This cap closes a floor robot's left wheel bay from above and holds the wheel's swinging arm. Datum: the arm's pivot axis and the robot's mid-plane. The chassis meets it at pivot height, with screw bosses 74, 93 and 121 mm out, at 42.4 behind, 27.6 ahead and 8.4 mm behind. The arm's journals are 33 mm (79 to 82.3 mm out) and 10 mm (106.7 to 110.7 mm out). The wheel, 70 by 18 mm, is centred 118 mm out and 57.4 mm behind. Loaded, the arm pushes up with 32 N, 23 mm above the axis; it may drop 22°. Its horn rises 88.5 mm out, its rear 3 mm behind; a spring 70 mm over its hooks pulls it rearward with 20.6 N, 33 mm up. A 12.8 by 5.8 mm microswitch sits 99.5 mm out, 21.4 mm behind; a finger on the horn, which reaches 101.5 mm out, works it. The deck lies 39 mm up. Yearly: 20,000.

I split the pivot's bearings at their axis: the chassis forms the lower halves and this cap the upper. The arm is simply laid in and covered. The bores are 0.3 mm larger than the journals.

I mould it in ABS with 2.3 mm walls. A low roof, 23 mm above the axis, is the arm's upper stop. Over the wheel it rises into a hump of 38.8 mm inside radius, which clears the tyre and still stays 0.4 mm under the deck.

The horn passes through a slot in the roof. The slot's rear end lies 13.5 mm behind the axis and stops the arm at 22°.

The spring's rear hook goes round a 4.6 mm post. It pulls 7.7 mm above the roof all the time; alone, the post would see 159 N mm, about 17 MPa, and would creep. A rib that ends just under the hook supports it. The switch sits on a moulded pin, with one screw.

CAD program (CadQuery, mm):

```python
"""Wheel housing left, drawn as the right one and mirrored to -x.

x = 0 is the robot's mid-plane, +y is ahead and z = 0 is the floor; the arm's pivot axis lies at y = 37.4, z = 35.
"""

import math
import cadquery as cq

DRAFT = 1  # the spring's post and the switch's screw boss
RIB_DRAFT = 0.6  # walls, rib, the switch's pin and its pilot hole
WALL = 2.5
RIB = 1.6  # at the root of a low rib
CLEAR = 3.3
DECK_Z = 77
DECK_T = 3
DECK_UNDER = DECK_Z - DECK_T
STAGES = [(0.5, 12, 46), (0.6, 12, 51), (0.8, 12, 48)]
STATIONS = [sum(m * (a + b) / 2 for m, a, b in STAGES[:k]) for k in range(4)]  # motor, two pins, axle
ARM = STATIONS[3]
WHEEL_D = 70
TRACK = 236
AXLE_Y = -20
AXLE_Z, PIVOT_Y = WHEEL_D / 2, AXLE_Y + ARM
WHEEL_OUT = 31  # from the motor's face to the middle of the wheel
ARM_X = TRACK / 2 - WHEEL_OUT
DROP = 22  # degrees that the arm swings down
CASE = [(0, 17.5), (ARM, 23), (ARM + 25.5, 5.5)]  # circles that the gear case wraps
CASE_H = 15.5
COLLAR_D = 33
TRUNNION_D = 10
HORN_R, HORN_T, HORN_BACK = 33, 3, 3
BAY_X0, BAY_X1, BAY_X2 = ARM_X - 5, ARM_X + 20, ARM_X + 42  # the wheel bay: inboard wall, beside the trunnion, outboard wall
BAY_Y0, BAY_Y1, BAY_Y2 = AXLE_Y - 39, AXLE_Y + 41, PIVOT_Y + 20
BAY_WALL, ROOF_Z, HUMP_R, HUMP_Z = 2.3, AXLE_Z + CASE[1][1], 41, 32.5
ROOF_TOP = ROOF_Z + BAY_WALL
BAY_SCREWS = [(74, -5), (93, 65), (121, 29)]
SPRING_WIRE = 1
SPRING_L = 70
SPRING_POST_D = 4.6
HORN_STOP = (HORN_BACK + (ROOF_TOP - AXLE_Z) * math.sin(math.radians(DROP))) / math.cos(math.radians(DROP))
SWITCH_PITCH = 6.5
SWITCH_T = 5.8
SWITCH_PILOT, SWITCH_PILOT_L = 1.35, 5  # for a 1.7 tapping screw
DROP_SWITCH = (ARM_X + 12.5, PIVOT_Y - 21.4)


def tan(angle):
    return math.tan(math.radians(angle))


def block(x0, x1, y0, y1, z0, z1, angle=RIB_DRAFT, radius=0):
    """A block from z0 up to z1; its sides lean in by angle."""
    outline = cq.Sketch().rect(x1 - x0, y1 - y0)
    if radius:
        outline = outline.vertices().fillet(radius).reset()
    return (
        cq.Workplane("XY", origin=((x0 + x1) / 2, (y0 + y1) / 2, z0))
        .placeSketch(outline)
        .extrude(z1 - z0, taper=angle)
    )


def peg(x, y, d, z0, z1, angle=DRAFT):
    """A round boss or hole, d across at z0 and narrower toward z1."""
    high = abs(z1 - z0)
    cone = cq.Solid.makeCone(d / 2, d / 2 - high * tan(angle), high, cq.Vector(x, y, z0), cq.Vector(0, 0, z1 - z0))
    return cq.Workplane(obj=cone)


def rod(x, y, z, d, length):
    """A cylinder along +x."""
    return cq.Workplane("YZ", origin=(x, y, z)).circle(d / 2).extrude(length)


def housing_body(wall):
    """The right wheel housing as a solid: a low roof over the arm and a hump over the wheel."""
    z0 = AXLE_Z - (wall == 0)
    x0, x1, x2 = BAY_X0 - wall, BAY_X1 + wall, BAY_X2 + wall
    y0, y1, y2 = BAY_Y0 - wall, BAY_Y1 + wall, BAY_Y2 + wall
    radius = 1.5 + wall
    hump = rod(0, AXLE_Y, HUMP_Z, 2 * (HUMP_R - BAY_WALL + wall + 0.1), 200)
    low = (
        block(x0, x2, y0, y1, z0, ROOF_Z + wall, RIB_DRAFT, radius)
        .union(block(x0, x1, AXLE_Y, y2, z0, ROOF_Z + wall, RIB_DRAFT, radius))
        .intersect(hump.union(block(0, 200, AXLE_Y, 100, 0, ROOF_TOP + 1, 0)))
    )
    high = block(BAY_X1 - wall, x2, y0, y1, z0, DECK_Z, RIB_DRAFT, radius).intersect(hump)
    return low.union(high)


def make_wheel_housing_right():
    spring_x, post_y = ARM_X + HORN_T / 2, PIVOT_Y - SPRING_L + (SPRING_WIRE + SPRING_POST_D) / 2
    switch_x, switch_y = DROP_SWITCH
    pin_x, screw_x = switch_x - SWITCH_PITCH / 2, switch_x + SWITCH_PITCH / 2
    (x0, y0), (x1, y1), (x2, y2) = BAY_SCREWS

    housing = housing_body(BAY_WALL)
    for corners in (
        (x0 - 4.5, BAY_X0 + 2, y0 - 5, y0 + 5),
        (x1 - 5, x1 + 5, BAY_Y2 - 2, y1 + 4.5),
        (x2 - 5, x2 + 5, BAY_Y1 - 2, y2 + 4.5),
    ):
        housing = housing.union(block(*corners, AXLE_Z, AXLE_Z + WALL, 0, 2))

    housing = (
        housing.cut(housing_body(0))
        .cut(rod(BAY_X0 - 4, PIVOT_Y, AXLE_Z, COLLAR_D + 0.3, 6))
        .cut(rod(BAY_X1 - 2, PIVOT_Y, AXLE_Z, TRUNNION_D + 0.3, 6))
        .cut(cq.Workplane("XY", origin=(0, 0, AXLE_Z)).pushPoints(BAY_SCREWS).circle(CLEAR / 2).extrude(WALL))
        # the horn's slot; its rear end stops the drop
        .cut(block(ARM_X - 0.8, ARM_X + CASE_H, PIVOT_Y - HORN_STOP, PIVOT_Y + 10, ROOF_Z - 1, ROOF_TOP + 1, 0))
    )

    # the spring's eye lies round this post
    housing = housing.union(peg(spring_x, post_y, SPRING_POST_D, ROOF_TOP - 0.5, DECK_UNDER - 0.5)).union(
        block(spring_x - RIB / 2, spring_x + RIB / 2, post_y - 8, post_y + 2, ROOF_TOP - 0.5, AXLE_Z + HORN_R - 1)
    )

    # a microswitch sits on one pin, and is screwed down by its other hole
    return (
        housing.union(peg(pin_x, switch_y, 1.95, ROOF_TOP, ROOF_TOP + SWITCH_T - 2, RIB_DRAFT))
        .union(peg(screw_x, switch_y, 4, ROOF_Z, ROOF_TOP - SWITCH_PILOT_L))
        .cut(peg(screw_x, switch_y, SWITCH_PILOT, ROOF_TOP, ROOF_TOP - SWITCH_PILOT_L, RIB_DRAFT))
        .cut(peg(screw_x, switch_y, SWITCH_PILOT + 0.8, ROOF_TOP, ROOF_TOP - 0.7, 35))  # lead-in
    )


result = make_wheel_housing_right().mirror("YZ")
```
